Design the housing for the bearings on which a surgical robot's instrument head turns. Heights are from the lower face of the bearing pair, which is 24 mm outside and 10 mm long. A flat keeper closes it from below. At 16 mm up the housing meets a tubular neck, 35 mm outside and 23 mm inside, with four M2 threads on a 30 mm circle. At 26 mm up stands the drive motor, with a 10 mm pilot, four M2 threads on a 15 mm circle and its shaft pointing down. The shaft enters a 12 mm spindle, whose M3 set screw, 18 mm up, must be reached before the neck goes on. The spindle comes in from below with its bearings and a 19.5 mm locknut, 3 mm thick, already fitted. Tip force and weight load the bearings with about 0.8 N m; drive torque peaks at 0.9 N m. Yearly need: four.

Bearing seat, neck spigot and motor seat have to share an axis, so this is a turned part in 6061.

The 24 mm seat ends at a shoulder with a 20.5 mm bore. That holds the bearings' outer ring yet lets the 19.5 mm locknut pass, so the finished spindle slides in from below. The housing's lower face stops 0.6 mm short of the bearings, so the keeper clamps the pair and not the housing.

The body is 42 mm across, wide enough for four through holes on the 30 mm circle; the same long M2 screws hold keeper, housing and neck together. Above it a 23 mm spigot, 10 mm long, centres the neck. Its 3 mm roof carries the motor on a 10 mm bore.

A 3.4 mm hole in the spigot's side lets the key reach the set screw, and the neck covers it afterwards. A shallow groove runs round the outside.

CAD program (FreeCAD, mm):

```python
"""Spindle housing."""

import math
import FreeCAD as App
import Part
from FreeCAD import Vector

METRIC = {1.6: (0.35, 1.8, 3.5, 3, 1.6, 1.5), 2: (0.4, 2.4, 4.3, 3.8, 2, 1.5), 2.5: (0.45, 2.9, 5, 4.5, 2.5, 2), 3: (0.5, 3.4, 6, 5.5, 3, 2.5),
          4: (0.7, 4.5, 8, 7, 4, 3), 5: (0.8, 5.5, 9.5, 8.5, 5, 4), 6: (1, 6.6, 11, 10, 6, 5)}
BEARINGS = {"683": (3, 7, 3, 4.3), "686": (6, 13, 5, 8.2), "698": (8, 19, 6, 11.5), "71802": (15, 24, 5, 17.9), "706": (6, 17, 6, 9.4), "RB3510": (35, 60, 10, 46)}
PLAY = 0.04  # off the diameter of every pilot
CLAMP = 0.6  # a pair of bearings stands out of its seat by more than its width may fall short (0.5), so that its cap clamps it; a single one by half
DOWN = Vector(0, 0, -1)


def polar(r, angle):
    return r * math.cos(math.radians(angle)), r * math.sin(math.radians(angle))


def ring_of(d, count, start=0):
    return [polar(d / 2, start + 360 * k / count) for k in range(count)]


def on_z(z, spots):
    return [Vector(x, y, z) for x, y in spots]


NECK_BORE = 23
NECK_V = 252
ACTUATOR_V = 262
ACTUATOR_PILOT = 10
ACTUATOR_HOLES = ring_of(15, 4, 45)
HOUSING_D = 42
HOUSING_V = 236
HOUSING_HOLES = ring_of(30, 4, 45)
HOUSING_GROOVE = (10.5, 12.5)
GROOVE_DEPTH = 0.8
SPINDLE_SCREW_V = 254


def half_section(profile):
    """The corners of a half section. A point of the profile is (diameter, z), or (diameter, z, chamfer)."""
    points, section = [Vector(p[0] / 2, 0, p[1]) for p in profile], []
    for k, p in enumerate(points):
        sides = (points[k - 1], points[(k + 1) % len(points)])
        section += [p + (q - p).normalize() * profile[k][2] for q in sides] if len(profile[k]) > 2 else [p]
    return section


def turned(*profile):
    section = half_section(profile)
    face = Part.Face(Part.makePolygon(section + section[:1]))
    return face.revolve(Vector(0, 0, 0), Vector(0, 0, 1), 360)


def grooved(d, root, stations):
    """The points of a profile that make a groove."""
    return (d, stations[0]), (root, stations[0]), (root, stations[1]), (d, stations[1])


def drill(spots, way, d, depth):
    return [Part.makeCylinder(d / 2, depth, spot, way) for spot in spots]


def clear(spots, way, m, depth):
    """Clearance holes for screws of size m."""
    return drill(spots, way, METRIC[m][1], depth)


def radial(r, z, angle):
    """The spot on a round piece at that angle, and the way in."""
    return [Vector(*polar(r, angle), z)], Vector(*polar(-1, angle), 0)


rim, top, (_, outside, width, _) = NECK_V - HOUSING_V, ACTUATOR_V - HOUSING_V, BEARINGS["71802"]
housing = turned((HOUSING_D, CLAMP, 0.3), *grooved(HOUSING_D, HOUSING_D - 2 * GROOVE_DEPTH, HOUSING_GROOVE), (HOUSING_D, rim, 0.5),
                 (NECK_BORE - PLAY, rim), (NECK_BORE - PLAY, top, 0.5), (ACTUATOR_PILOT, top, 0.3), (ACTUATOR_PILOT, top - 3), (20.5, top - 3), (20.5, 2 * width),
                 (outside, 2 * width), (outside, CLAMP, 0.3))
holes = clear(on_z(rim, HOUSING_HOLES), DOWN, 2, rim - CLAMP)
holes += clear(on_z(top, ACTUATOR_HOLES), DOWN, 2, 3)
holes += drill(*radial(NECK_BORE / 2, SPINDLE_SCREW_V - HOUSING_V, 0), 3.4, 2)  # for the key of the spindle's set screw

result = housing.cut(holes)
Part.show(result)
```
